Service staff cut a truck's battery with a rotary isolator switch, whose knob shows through the door of the electronics housing. The switch must stay on the truck when the housing comes off, so it needs its own support on the steel deck below.

- Datum: deck top, under the switch's axis. The axis lies 155 mm up and points to the rear.
- The switch is 72 mm wide and 64 high, and its front face bears on the support. Two M5 threads sit 28 mm either side of the axis, at its height.
- The 22 mm knob passes through the support.
- From the switch's face to the housing's wall there are 9 mm, for the support and anything that projects from it.
- A hand may push the knob with 200 N.
- Indoors; 200 a year.

With only 9 mm of depth, a flat upright plate is the simplest support. It is 6 mm S235, laser-cut, welded to the deck by its foot and powder-coated. The heads of the two M5 button screws add 2.75 mm, so everything stays within the 9 mm.

The plate is 80 mm wide, a little more than the switch, and 187 mm high. A 200 N push at 155 mm gives 31 N·m at the foot. That is 65 MPa in an 80 × 6 section, and the knob gives way by about 0.8 mm.

The knob's hole is 26 mm, which leaves 2 mm all round. The screws have 5.5 mm holes, so the switch can be shifted slightly to line up with the door. The top corners are rounded to 8 mm.

The part in FreeCAD (millimetres):

```python
"""Isolator bracket.

x runs forward from the face that the switch bears on, y across from the truck's middle, z up from the floor.
The brief's datum, on the deck's top under the switch's axis, is at y = -260, z = 1135.
"""

import FreeCAD as App
import Part
from FreeCAD import Vector

CLEAR = {3: 3.4, 4: 4.5, 5: 5.5, 6: 6.6, 8: 9, 10: 11, 12: 13.5, 16: 17.5}  # clearance holes, ISO 273 medium
COVER_Z = (275, 1135)
FRAME_T = 6  # the plate's thickness
ISOLATOR_AT = (-260, 1290)
ISOLATOR_HOLE = 26
ISOLATOR_SCREWS = 56


def about(centre, size):
    return centre - size / 2, centre + size / 2


def field(y, z):
    """The plate between these limits, its front face at x = 0."""
    return Part.makeBox(FRAME_T, y[1] - y[0], z[1] - z[0], Vector(-FRAME_T, y[0], z[0]))


def circles(d, points):
    """Cutters for holes through the plate at these points."""
    return [Part.makeCylinder(d / 2, FRAME_T + 2, Vector(-FRAME_T - 1, u, v), Vector(1, 0, 0)) for u, v in points]


y, z = ISOLATOR_AT
top = z + 32
bracket = field(about(y, ISOLATOR_SCREWS + 24), (COVER_Z[1], top))
corners = [e for e in bracket.Edges if e.BoundBox.XLength > FRAME_T / 2 and e.CenterOfMass.z > top - 0.01]
bracket = bracket.makeFillet(8, corners)
holes = circles(ISOLATOR_HOLE, [ISOLATOR_AT])
holes += circles(CLEAR[5], [(u, z) for u in about(y, ISOLATOR_SCREWS)])
bracket = bracket.cut(holes)

result = bracket
Part.show(result)
```
